Needed at 360 a year, this screw raises and lowers the pressure pad that holds timber down behind a moulder's top cutter. Measured from the underside of a fixed cap, 12 mm thick with a 12 mm bore, the pad's slide has an M12 hole 38 mm deep whose mouth moves between 40 and 55 mm below, while above the cap sits a handwheel 36 mm thick, bored 12 mm, with an M6 set screw 12 mm above its underside that grips the plain shank, and two M12 nuts over it to take up end play. A knot can push the pad up with 500 N, the operator turns the wheel by hand to fractions of a millimetre, and wood dust and resin get everywhere.

The screw must turn without rising, so it needs a shoulder on each side of the cap. Below, that is a collar 20 mm in diameter and 6 mm thick; above, it is the handwheel. I turn it from 20 mm C45 bar, so the collar keeps the bar's size.

The lower thread ends 72 mm under the cap. With the pad at its lowest, 17 mm is still engaged, 1.4 times the diameter; at its highest, the tip stays 6 mm off the hole's floor. A standard M12 moves the pad 1.75 mm a turn, so 0.2 mm is 41° of the wheel.

The upper thread starts 46 mm above the cap's underside, 2 mm inside the wheel, so the nuts can press the wheel down until the play is gone. The 500 N knot puts only 500/69 = 7 MPa on the thinnest place, the 9.4 mm thread relief.

The part in build123d (millimetres):

```python
"""Pad screw. z = 0 is the underside of the pad's cap."""

from build123d import *

ADD = Mode.ADD
PITCH = {3: 0.5, 4: 0.7, 5: 0.8, 6: 1, 8: 1.25, 10: 1.5, 12: 1.75, 16: 2, 20: 2.5}
PLAY = 0.04  # of a running fit, off the shaft
RELIEF = {1.25: (2, 3), 1.5: (2.3, 3), 1.75: (2.6, 4), 2: (3, 4), 2.5: (3.6, 6), 4: (5, 6), 5: (6, 8)}  # DIN 76, by pitch: off the diameter, width
PAD_THREAD = (-72, -6)
PAD_NUT_THREAD = (46, 78)


def outline(points, plane):
    """A closed sketch through (u, v), or (u, v, radius) at a rounded corner."""
    with BuildSketch(plane) as sketch:
        Polygon(*[p[:2] for p in points], align=None)
        for u, v, radius in (p for p in points if len(p) > 2):
            fillet(sketch.vertices().sort_by_distance((u, v, 0))[0], radius)
    return sketch.sketch


def spun(points, mode=ADD):
    """A profile of (r, z) turned about z."""
    revolve(outline(points, Plane.XZ), Axis.Z, mode=mode)


def stepped(start, *steps, hole=0, lead=0.5, mouth=0):
    """A turned piece along z from start; each step is (diameter, the z at which it ends). Both ends are chamfered by lead, and those of its hole by mouth."""
    points, z = [], start
    for d, end in steps:
        points += [(d / 2, z), (d / 2, end)]
        z = end
    if lead:
        first, last = points[0][0], points[-1][0]
        points = [(first - lead, start), (first, start + lead), *points[1:-1], (last, z - lead), (last - lead, z)]
    inside = [(hole / 2, z - mouth), (hole / 2, start + mouth)] if mouth else []
    spun([(hole / 2 + mouth, start), *points, (hole / 2 + mouth, z), *inside])


def thread_up_to(d, pitch, shoulder):
    """The steps of a thread and of its relief under a shoulder."""
    return (d, shoulder - RELIEF[pitch][1]), (d - RELIEF[pitch][0], shoulder)


def thread_on_from(d, pitch, shoulder, end):
    return (d - RELIEF[pitch][0], shoulder + RELIEF[pitch][1]), (d, end)


shoulder = PAD_NUT_THREAD[0] - RELIEF[PITCH[12]][1]
with BuildPart() as screw:
    stepped(PAD_THREAD[0], *thread_up_to(12, PITCH[12], PAD_THREAD[1]), (20, 0), (12 - PLAY, shoulder), *thread_on_from(12, PITCH[12], shoulder, PAD_NUT_THREAD[1]), lead=1)

result = screw.part
```
